A track belt is tightened by pushing a slider up the outside of a robot's pod wall, and this piece gives the pushing screw its hold against about 150 N. Take the wall's outer face as z = 0 and the slider's centreline as x = 0: the slider is 20 mm wide and 8 mm thick, and its foot moves between y = 0 and y = 28. The M5 × 35 set screw is turned from below, the 5 mm wall has M4 threads at x ±13, y -15, a skirt with an 8 mm wide notch for the key at x = 0 begins at y -41, and a flipper sweeps past at z = 25. It gets dusty; 20 are made a year.

The screw should push squarely on the slider's foot, so its axis lies 5 mm off the wall. An M5 screw there covers z 2.5 to 7.5, all within the slider's 8 mm.

The block is milled from 6061-T6, 44 × 30 × 16 mm. Its top is at y = 0, where the slider's foot rests at its lowest. Its underside leaves 11 mm above the skirt. The M5 thread runs right through, so a key reaches the screw from below. With the slider fully up, 7 mm of the 35 mm screw is still in the thread, which is ample for 150 N.

Two M4 cap screws hold it, one on each side of the jack. Their heads sink 4.5 mm into counterbores, so nothing stands out towards the passing flipper. That also leaves a 16 mm screw 4.5 mm of the wall's thread. The corners have a 6 mm radius.

The part in build123d (millimetres):

```python
"""Tension block."""

from functools import cache
from build123d import *

CLEAR = {3: 3.4, 4: 4.5, 5: 5.5, 6: 6.6, 8: 9}  # ISO 273
COUNTERBORE = {3: 6, 4: 8, 5: 10}
TENSION_BLOCK = (44, 30, 16)  # width, height, thickness
BLOCK_SCREWS, BLOCK_SINK, BLOCK_JACK_Z = [(-13, -15), (13, -15)], 4.5, 5
HANGING = (Align.CENTER, Align.CENTER, Align.MAX)
CENTRE = [(0, 0)]


def top(z):
    return Plane.XY.offset(z)


def drill(face, points, d, depth):
    with Locations(face), Locations(*points):
        Cylinder(d / 2, depth, align=HANGING, mode=Mode.SUBTRACT)


def rounded(length, width, radius, centre=(0, 0)):
    with BuildSketch() as sketch:
        with Locations(centre):
            RectangleRounded(length, width, radius)
    return sketch.sketch


@cache
def make_tension_block():
    """Its set screw jacks the slider up."""
    width, height, t = TENSION_BLOCK
    with BuildPart() as block:
        extrude(rounded(width, height, 6, (0, -height / 2)), t)
        drill(top(t), BLOCK_SCREWS, CLEAR[4], t)
        drill(top(t), BLOCK_SCREWS, COUNTERBORE[4], BLOCK_SINK)
        drill(Plane((0, 0, BLOCK_JACK_Z), z_dir=(0, 1, 0)), CENTRE, 5, height)
    return block.part


result = make_tension_block()
```
